Four equal impellers on one upright shaft pump deionised water for a chiller. Heights are from the floor of each stage.

- Speed is 2,850 rpm, anticlockwise seen from above. Each impeller must add at least 0.07 MPa at 15 L/min.
- Water enters from below through a 40 mm eye in the flat stage floor.
- The chamber is 102 mm across. A fixed disc, 92 mm across with a 23 mm hole, lies over the impeller at a height of 10 mm; the water rises round its edge.
- Stages repeat every 20 mm. The impellers are clamped in a stack, and each starts 0.5 mm above its floor.
- The shaft is 12 mm, with a flat 5 mm from its axis.
- All thrust hangs on the motor's bearings, so keep it low.
- 1,600 are needed a year.

Diameter follows from pressure. At 90 mm the tip runs at 13.4 m/s, and 0.46 of ρu² gives 0.083 MPa.

The stage floor is flat and only 0.5 mm away, so it can serve as the lower shroud. The impeller is therefore open below: six swept vanes, 2.5 mm thick and 5 mm high, hang from a 2 mm disc. An open shape also leaves the vanes easy to cast. Stainless steel 304 suits the water, and at 1,600 a year investment casting saves long milling between curved vanes.

On the disc's back, six straight ribs 1.5 mm high spin the water there, which lowers its pressure and so the thrust. They end 1 mm below the fixed disc. The 22 mm hub is 20 mm long and spaces each impeller from the next, passing the 23 mm hole with 0.5 mm all round.

The hub's ends and the vanes' lower edges are cast with stock and turned. The bore's flat is broached and drives the impeller without a key.

CAD program (build123d, mm):

```python
"""Impeller. Open toward the floor of its stage; its hub spaces it from the next. The vanes on its back halve its thrust.
Heights here are from its own lower end, 0.5 mm above that floor."""

from build123d import *

X = Vector(1, 0, 0)
Z = Vector(0, 0, 1)
CUT = Mode.SUBTRACT
PLAY = 0.1
STAGE_H = 20
IMPELLER_D = 90
IMPELLER_HUB = 22
EYE_D = 40
VANES = 6
SHROUD_ZS = (5, 7)
SHAFT_END = 12
SHAFT_FLAT = 5
BACK_VANE, BACK_VANE_H = (29, 2.5), 1.5


def rod(d, zs, *places, mode=Mode.ADD):
    with Locations(*(place * Pos(0, 0, sum(zs) / 2) for place in places or [Pos()])):
        Cylinder(d / 2, max(zs) - min(zs), mode=mode)


def impeller_casting(stock):
    with BuildPart() as casting:
        rod(IMPELLER_HUB, (-stock, STAGE_H + stock))
        rod(IMPELLER_D, SHROUD_ZS)
        fillet(casting.edges().filter_by(GeomType.CIRCLE).filter_by_position(Axis.Z, *SHROUD_ZS).group_by(SortBy.RADIUS)[0], 1.5)
        vanes((EYE_D / 2 - 1, IMPELLER_D / 2 - 2), 75, (-stock, SHROUD_ZS[0]))
        with BuildSketch(Plane.XY.offset(SHROUD_ZS[1])), PolarLocations((IMPELLER_D - BACK_VANE[0]) / 2 - 1, VANES):
            SlotOverall(*BACK_VANE)
        extrude(amount=BACK_VANE_H)
        fillet(casting.edges(Select.LAST).group_by(Axis.Z)[0], 0.6)
    return casting.part


def vanes(radii, sweep_back, zs):
    """Curved vanes that trail outward, rounded into the wall above them."""
    inner, outer = radii
    arc = Edge.make_three_point_arc(*((X * r).rotate(Axis.Z, -sweep_back * share) for r, share in ((inner, 0), ((inner + outer) / 2, 0.58), (outer, 1))))
    with BuildSketch(Plane.XY.offset(zs[0])) as plan, PolarLocations(0, VANES):
        SlotArc(arc, 2.5)
    extrude(plan.sketch, zs[1] - zs[0], dir=Z)
    fillet(edges(Select.LAST).filter_by_position(Axis.Z, zs[1] - PLAY, zs[1] + PLAY), 0.6)


with BuildPart() as impeller:
    add(impeller_casting(0))
    with BuildSketch():
        Circle(SHAFT_END / 2)
        with Locations((SHAFT_FLAT, 0)):
            Rectangle(SHAFT_END, SHAFT_END, align=(Align.MIN, Align.CENTER), mode=CUT)
    extrude(amount=STAGE_H, mode=CUT)

result = impeller.part
```
